The upright between the frame of a 250 kg vacuum lifter and its lifting eye.

- Datum: the top of the frame's base plate, 150 × 120 mm, to which the upright is welded.
- A plate under the lifting eye closes its upper end, 280 mm up.
- A vacuum tank, 150 mm high, is welded flat to its front from 106 to 256 mm up. A 6 mm plate for valves is welded flat to its left side from 216 to 274 mm.
- Load: 2.9 kN of pull, with 250 N m of bending when a panel is gripped 100 mm off centre.
- The finished weldment is powder-coated and baked.
- 80 a year, used indoors.

Two neighbours need flat faces at right angles, so a square tube suits better than a round one. It is sawn square from 50 × 50 × 3 mm S235, 280 mm long.

The pull is small: 2.9 kN over 546 mm² is 5 MPa. Bending counts for more, with 250 N m on a section modulus of about 7900 mm³ giving 32 MPa. Together that is 37 MPa, well under the yield point of 235. The 3 mm wall also stands up to the long welds of tank and valve plate.

With both ends welded shut the tube needs a vent, or hot air would blow out through the last weld and again in the oven. The 4 mm hole is in the back, 20 mm above the base, where neither tank nor valve plate covers it.

The model, in CadQuery:

```python
"""Mast. z = 0 is on the lifted panel, so the top of the base plate is at z = 134; the front is toward -y."""

import cadquery as cq

TUBE, TUBE_R, TUBE_Z = 40, 5, 108
FRAME_TOP = TUBE_Z + TUBE / 2
BASE = (150, 120, 6)
MAST, MAST_WALL, MAST_Z = 50, 3, (FRAME_TOP + BASE[2], 414)


def square_bar(w, radius, z0, z1):
    return (
        cq.Workplane("XY", origin=(0, 0, z0))
        .box(w, w, z1 - z0, centered=(True, True, False))
        .edges("|Z")
        .fillet(radius)
    )


MAST_VENT = (0, MAST / 2, MAST_Z[0] + 20)

vent = cq.Workplane("XZ", origin=MAST_VENT).circle(4 / 2).extrude(MAST_WALL)

mast = (
    square_bar(MAST, TUBE_R, *MAST_Z)
    .cut(square_bar(MAST - 2 * MAST_WALL, TUBE_R - MAST_WALL, *MAST_Z))
    .cut(vent)
)

result = mast
```
